- What it does: ends a front leg of a household step ladder, grips the floor and doesn't mark it.
- Leg: round steel tube, 25 mm outside, cut square, leaning 23 degrees from upright.
- A steel washer, 25 mm across and 1.5 mm thick, lies against the tube's end and has to be held there.
- Load: up to 970 N down one leg, when a 120 kg user stands low and to one side.
- It must stay on when the ladder is lifted and dragged, and go on by hand or with a simple press.
- Floor: smooth tile, often wet.
- 120,000 a year.

A soft cap pushed over the tube needs no fastener, so I mould it in TPE. Its bore is 24.5 mm at the bottom, half a millimetre under the tube, so it goes on stretched. Two rings inside stand 0.3 mm proud and add grip. They are low and rounded, so the cap can be stripped off the mould's core over them.

The washer spreads the load, where the bare tube's edge would cut into the rubber, but not over its whole face, since the leg leans. Under it are 4 mm of solid sole.

The sole is square to the leg, so on a 23 degree lean it first touches on its edge. A 4 mm radius there gives the rubber a rounded shoulder to squash instead of a sharp corner. The far side of the flat stands nearly 9 mm off the floor, so the load stays on this shoulder. Squashed by 2 mm, half of what lies under the washer, it bears on about 150 mm², and 970 N over that is about 6.5 MPa. That is hard on a soft rubber, so caps from a trial mould have to carry this load on wet tile, without slipping or splitting, before the production mould is cut. The outside is about 29.6 mm across just above that radius and widens by 1 degree of draft towards the rim.

The model, in FreeCAD:

```python
"""Foot. A soft cap, stretched over the tube, whose end lies on z = 0 on a steel washer."""

from math import radians, tan
import FreeCAD as App
import Part
from FreeCAD import Vector

TUBE = 25
DRAFT = 1
FOOT_D, FOOT_H, FOOT_R = 29.5, 17, 4
FOOT_SOLE, FOOT_GRIP, FOOT_RING = 5.5, 0.5, 0.3  # under the tube's end, bore under the tube, two gripping rings
FOOT_WASHER_T = 1.5

top, bore, lean = FOOT_H - FOOT_SOLE, (TUBE - FOOT_GRIP) / 2, tan(radians(DRAFT))
profile = Part.makePolygon([
    Vector(0, 0, -FOOT_SOLE),
    Vector(FOOT_D / 2, 0, -FOOT_SOLE),
    Vector(FOOT_D / 2 + FOOT_H * lean, 0, top),
    Vector(bore + top * lean / 2, 0, top),
    Vector(bore, 0, -FOOT_WASHER_T),
    Vector(0, 0, -FOOT_WASHER_T),
    Vector(0, 0, -FOOT_SOLE),
])
foot = Part.Face(profile).revolve(Vector(0, 0, 0), Vector(0, 0, 1), 360)
sole = min(foot.Faces, key=lambda face: face.CenterOfMass.z)
foot = foot.makeFillet(FOOT_R, sole.Edges)
rings = [
    Part.makeTorus(bore + 2 * FOOT_RING, 3 * FOOT_RING, Vector(0, 0, top * k / 3))
    for k in (1, 2)
]

result = foot.multiFuse(rings).removeSplitter()
Part.show(result)
```
